In a servo motor a plate must clamp the outer ring of the front bearing against a shoulder in an aluminium bracket, because the ring's press fit vanishes when warm and the shaft brings 1184 N across and 196 N of thrust toward the plate. The ring's rear face is the datum: the ring is 62 mm outside with a flat land down to 52.4, the bracket's face lies 0.35 mm ahead of it inside a centring bore of 83.5 mm, three M5 screws come through from the front, evenly spaced on a 70 mm circle with one straight above the axis, a 3 mm dowel stands 37 mm below the axis, and the winding's insulation begins 4.9 mm behind. The plate goes on last, over a finished rotor 42 mm across, and 10,000 are needed a year.

This is a flat ring with tapped holes, so I blank it from 4 mm S355 and zinc plate it. Four millimetres gives an M5 screw five turns of thread and stays 0.9 mm clear of the insulation.

The bore is 55 mm. It passes over the rotor and touches only the bearing's outer ring. The outside is 83.2 mm, so the bracket's bore centres it.

Each screw at 3 N m pulls with about 3 kN, 9 kN in all. With a friction of 0.12 on both faces of the ring that holds some 2.2 kN, more than the 1184 N. The pull acts about 4.3 mm outside the ring's edge and tries to turn the plate into a cone. The bending is 9000 × 4.3/2π = 6200 N mm, or about 250 MPa through a screw hole. The rim moves by about 0.15 mm, so the 0.35 mm gap stays open. The dowel's hole, 3.2 mm, lines the threads up with the screws.

The model, in OpenSCAD:

```openscad
// Keeper plate.

$fn = 96;

keeper_screw = 5;
keeper_pcd = 70;
keeper_angles = [90, 210, 330];
dowel_hole = 3.2;
keeper_dowel = [0, -37];
keeper_t = 4;
keeper_bore = 55;
keeper_d = 83.2;

// Clamps the front bearing's outer ring; the bore of the bracket's spigot centres it
module plate() {
    linear_extrude(keeper_t)
        difference() {
            circle(d = keeper_d);
            circle(d = keeper_bore);
            for (angle = keeper_angles)  // M5
                rotate(angle)
                    translate([keeper_pcd / 2, 0])
                        circle(d = keeper_screw);
            translate(keeper_dowel)
                circle(d = dowel_hole);
        }
}

plate();
```
